For a small fry basket that a robot handles, design the bottom and the wall nearest the handle.

- Two flat side plates stand 81.6 mm apart. Their bottom edge is 126 mm long; the back edge rises 173 mm and leans back by 26 mm.
- Datum: the side plates' lower back corner. The floor begins 3.5 mm in front of it, and a separate front wall is joined on 122.5 mm in front of it.
- The back wall must reach at least 110 mm up, and stay below the sides' top.
- Food: 8 N, in pieces of 8 mm and more, which may not fall through.
- Oil at 180 °C must drain quickly when the basket is lifted and shaken.
- Food contact, washed daily; no crevice between floor and back.
- Yearly need: 50.

Floor and back are one strip of 304, laser-cut and folded once, so there is no seam to trap fat where they meet. It is 1.2 mm thick, which is ample for 8 N and can be welded to the sides along its edges.

The flat floor is 119 mm long and 81.6 mm wide. The back has to follow the side plates' lean of atan(26/173) = 8.5°, so the bend is 81.5° and not a right angle. Its straight leg is 117 mm.

Oil leaves through 35 holes of 6 mm at 15 mm pitch, about 990 mm² in all, and 8 mm food stays in. Near the top of the back are seven upright slots, 32 × 5 mm. They begin about 80 mm above the floor, and let out the oil that stands higher than that while the basket is lifted. When it is tipped toward the handle, oil gathers at the bend below them, and leaves through the floor's holes once the basket is level again.

All openings keep clear of the bend, so the fold stays true.

CAD program (CadQuery, mm):

```python
"""Basket floor. The drained floor, with the slotted back wall folded up from it.

The origin is on the floor's underside where the bend begins, 3.5 in front of the side plates' lower back corner
and midway between the plates; x points forward, away from the handle, and z up.
"""

import math
import cadquery as cq

GRIP_LONG = 84
BASKET_SIDE = [(173, 108), (199, -65), (325, -65), (345, 108)]  # the side plates' corners, as (forward, up) from the middle of the handle's grip; the second is the lower back one
BASKET_WALL = 1.2
BASKET_BACK_Z = 56

BASKET_WIDE = GRIP_LONG - 2 * BASKET_WALL
BASKET_LEAN = math.degrees(math.atan2(BASKET_SIDE[1][0] - BASKET_SIDE[0][0], BASKET_SIDE[0][1] - BASKET_SIDE[1][1]))
BASKET_FLOOR = BASKET_SIDE[2][0] - BASKET_SIDE[1][0] - 7

lean = math.radians(BASKET_LEAN)
leg = BASKET_BACK_Z - BASKET_SIDE[1][1] - 4
bend = 2 * BASKET_WALL  # the bend's outer radius
bend_end = (-bend * math.cos(lean), bend * (1 - math.sin(lean)))  # on the underside, as (x, z)

# the back wall's outer face, at the middle of the slots; x points up the wall
back = cq.Plane(
    origin=(
        bend_end[0] - (leg - 22) * math.sin(lean),
        0,
        bend_end[1] + (leg - 22) * math.cos(lean),
    ),
    xDir=(-math.sin(lean), 0, math.cos(lean)),
    normal=(math.cos(lean), 0, math.sin(lean)),
)

# the folded sheet, seen from the side
floor = (
    cq.Workplane("XZ")
    .moveTo(BASKET_FLOOR, 0)
    .lineTo(0, 0)
    .tangentArcPoint(bend_end, relative=False)
    .polarLine(leg, 90 + BASKET_LEAN)
    .polarLine(BASKET_WALL, BASKET_LEAN)
    .polarLine(leg, BASKET_LEAN - 90)
    .tangentArcPoint((0, BASKET_WALL), relative=False)
    .lineTo(BASKET_FLOOR, BASKET_WALL)
    .close()
    .extrude(BASKET_WIDE / 2, both=True)
)

slots = cq.Workplane(back).rarray(1, 10, 1, 7).slot2D(32, 5).extrude(BASKET_WALL)
drains = (
    cq.Workplane("XY", origin=(18 + 15 * 3, 0, 0))
    .rarray(15, 15, 7, 5)
    .circle(6 / 2)
    .extrude(BASKET_WALL)
)

result = floor.cut(slots).cut(drains)
```
